Two cable plugs at the back of a café robot arm need hiding from splashes and from view, under something that counter staff can take off without tools, on 1,500 new arms a year. From the arm's axis at the top of its mounting plate, the neighbours are a column 92 mm in diameter, the plugs' socket panel on it, 48 mm wide, which reaches 50 mm back and 43.5 mm up, a foot of 126 × 10 mm, the plate itself, 8 mm thick on the counter and ending 70 mm behind the axis, and two 3 mm pins that stand 9 mm up at 64 mm behind and 36 mm to each side. The plugs lie 27 mm up and 26 mm apart, their cables reach 140 mm back before they turn down into a 60 mm hole centred at 115 mm, and a label on the column begins 48.5 mm up.

Nothing loads the hood but hands and cloths, so it is a thin ABS moulding, 2.2 mm thick and open underneath for the cables. Its sides lean in by 3°, which lets it leave the mould straight upward.

It stands on plate and counter, reaches 164 mm back, and ends 47 mm up, just under the label. Inside, its roof clears the socket panel by 1.3 mm. The front is cut to the column with a gap of 0.9 mm just above the foot, and the underside is cut out for foot and plate.

No screw holds it. A rib stands just ahead of each pin, so the hood cannot slide back, and the plate's back edge, 0.5 mm away, stops it in front. It lifts straight off. The lowest 18 mm step out by 2 mm a side. Without that step the inside would be 36.8 mm from the middle, and the pins reach 37.5 mm.

CAD program (CadQuery, mm):

```python
"""Plug hood. It drops onto plate and counter, a pin in the corner behind each rib, and lifts off for the plugs. It is open underneath, where the cables go down through the counter"""

import math
import cadquery as cq

COVER_WALL = 2.2
FOOT_D = 126
FOOT_T = 10
MOUNT_L = 140
MOUNT_W = 176
MOUNT_T = 8
HOOD_END, HOOD_W, HOOD_H, HOOD_DRAFT, PLINTH_H, PLINTH_STEP = 162, 78, 55, 3, 18, 2
HOOD_PINS, HOOD_RIB, HOOD_RIB_AHEAD = [(-64, -36), (-64, 36)], (1.2, 14), 2.4
R1 = 46


def slot(width, z, height, draft):
    """A drafted slot along the hood, standing on z."""
    return (
        cq.Workplane("XY", origin=(HOOD_W / 4 - HOOD_END / 2, 0, z))
        .slot2D(HOOD_END - HOOD_W / 2 + width, width)
        .extrude(height, taper=draft)
    )


def flared(length, width, height, draft):
    """A block from z = 0 that widens towards its far end."""
    grow = 2 * abs(height) * math.tan(math.radians(draft))
    return (
        cq.Workplane("XY")
        .rect(length, width)
        .workplane(offset=height)
        .rect(length + grow, width + grow)
        .loft(ruled=True)
    )


def hood_body(wall=0.0):
    """The hood over the plugs, or the room a wall inside it; it ends against the column."""
    top = HOOD_H - MOUNT_T - wall
    body = slot(HOOD_W - 2 * wall, -MOUNT_T, top + MOUNT_T, HOOD_DRAFT)
    body = body.faces(">Z").edges().fillet(4 - wall)

    plinth_w = HOOD_W + 2 * (PLINTH_STEP - wall)
    plinth_h = PLINTH_H - wall / 4
    shoulder_w = plinth_w - 2 * plinth_h * math.tan(math.radians(HOOD_DRAFT))
    plinth = slot(plinth_w, -MOUNT_T, plinth_h, HOOD_DRAFT)
    shoulder = slot(shoulder_w, plinth_h - MOUNT_T, 3 * PLINTH_STEP, 30)
    body = body.union(plinth).union(shoulder)
    if not wall:
        body = body.cut(cq.Solid.makeCone(R1 + 0.6, R1 + 1.6, HOOD_H, pnt=cq.Vector(0, 0, -MOUNT_T)))
    return body


outer, room, clip = (hood_body(wall) for wall in (0, COVER_WALL, COVER_WALL / 2))
hood = (
    outer.cut(room)
    .cut(flared(MOUNT_L + 1, MOUNT_W, -MOUNT_T, 3))
    .cut(cq.Solid.makeCone(FOOT_D / 2 + 1, FOOT_D / 2 + 0.5, FOOT_T + 0.5))
)
for x, y in HOOD_PINS:
    rib = flared(*HOOD_RIB, HOOD_H, 0.6).translate((x + HOOD_RIB_AHEAD, y, 0))
    hood = hood.union(rib.intersect(clip))

result = hood
```
